The cables of a moving print carriage arrive from below in a cable chain. Its last link needs a firm seat under the carriage.

The carriage is an upright plate, 6 mm thick. Its front is taken up by electronics, under a cover whose floor is level with the plate's lower edge; the rear is free, except that a mast upright runs 4 mm behind it, starting 32 mm to one side of the chain's middle. Measure from the rear face and lower edge:
- The chain's end has its middle 66 mm forward and its flange facing up, 6 mm below the edge. The flange is 15 x 56 mm, with M4 threads 44 mm apart across the carriage.
- Its cables rise through a 10 x 25 mm passage and must not chafe.
- The plate has two M4 threads, 24 mm apart, 30 mm up and centred on the chain.
- Chain and cables pull down with about 10 N, including acceleration.

300 a year.

With the front occupied, the bracket has to hang on the rear face and pass beneath the plate. That makes it a simple angle: a 44 mm leg up the back and an 84 mm shelf running forward, 56 mm wide like the chain's flange. At that width it passes beside the mast upright with 4 mm to spare.

The shelf is 3 mm thick, so its top lies 3 mm below the plate's edge and the cover's floor. That leaves room for low screw heads above the chain's flange.

The load is small. 10 N at 66 mm gives 0.66 N m, or 8 MPa across the shelf at the bend, so 5052 sheet is ample; it also folds without cracking and adds little moving weight.

A 14 x 28 mm window with rounded corners lets the cables through, larger all round than the chain's own passage. The blank is laser-cut, tumbled so that no sharp edge meets a cable, folded once and anodised.

CAD program (CadQuery, mm):

```python
"""Chain bracket. Reaches from the plate's back under the cover; the cables rise through it.

Forward is -x. The plate's rear face lies on x = -124, its lower edge on z = -100, and the chain's middle on y = 82.
"""

import cadquery as cq

CLEAR = {3: 3.4, 4: 4.5, 5: 5.5, 6: 6.6, 8: 9}  # ISO 273 medium
BRACKET_T = 3
CHAIN_X = -90
CHAIN_Y = 82
CHAIN_H = 15
CHAIN_R = 50
PLATE_X = -130
PLATE_T = 6
PLATE_Z = (-100, 195)
PLATE_BACK = PLATE_X + PLATE_T
HANGER_AT = (CHAIN_X - 2 * CHAIN_R, CHAIN_Y, PLATE_Z[0] - 2 * BRACKET_T)  # the chain's moving end, under its bracket
HANGER_W = 56
HANGER_H = 44
HANGER_SCREWS = (24, -70)
HANGER_PORT = (14, 28)
END_SCREWS = 44

back, low = PLATE_BACK + BRACKET_T, HANGER_AT[2]
front = HANGER_AT[0] - CHAIN_H

# Bent sheet of inside radius BRACKET_T
bracket = (
    cq.Workplane("XZ", origin=(0, CHAIN_Y + HANGER_W / 2, 0))
    .polyline([
        (front, low),
        (back, low),
        (back, low + HANGER_H),
        (PLATE_BACK, low + HANGER_H),
        (PLATE_BACK, low + BRACKET_T),
        (front, low + BRACKET_T),
    ])
    .close()
    .extrude(HANGER_W)
    .edges(cq.selectors.NearestToPointSelector((back, CHAIN_Y, low)))
    .fillet(2 * BRACKET_T)
    .edges(cq.selectors.NearestToPointSelector((PLATE_BACK, CHAIN_Y, low + BRACKET_T)))
    .fillet(BRACKET_T)
)

port = (
    cq.Workplane("XY", origin=HANGER_AT)
    .rect(*HANGER_PORT)
    .extrude(BRACKET_T)
    .edges("|Z")
    .fillet(4)
)
end_holes = (
    cq.Workplane("XY", origin=HANGER_AT)
    .rarray(1, END_SCREWS, 1, 2)
    .circle(CLEAR[4] / 2)
    .extrude(BRACKET_T)
)
hanger_holes = (
    cq.Workplane("YZ", origin=(PLATE_BACK, CHAIN_Y, HANGER_SCREWS[1]))
    .rarray(HANGER_SCREWS[0], 1, 2, 1)
    .circle(CLEAR[4] / 2)
    .extrude(BRACKET_T)
)

result = bracket.cut(port).cut(end_holes).cut(hanger_holes)
```
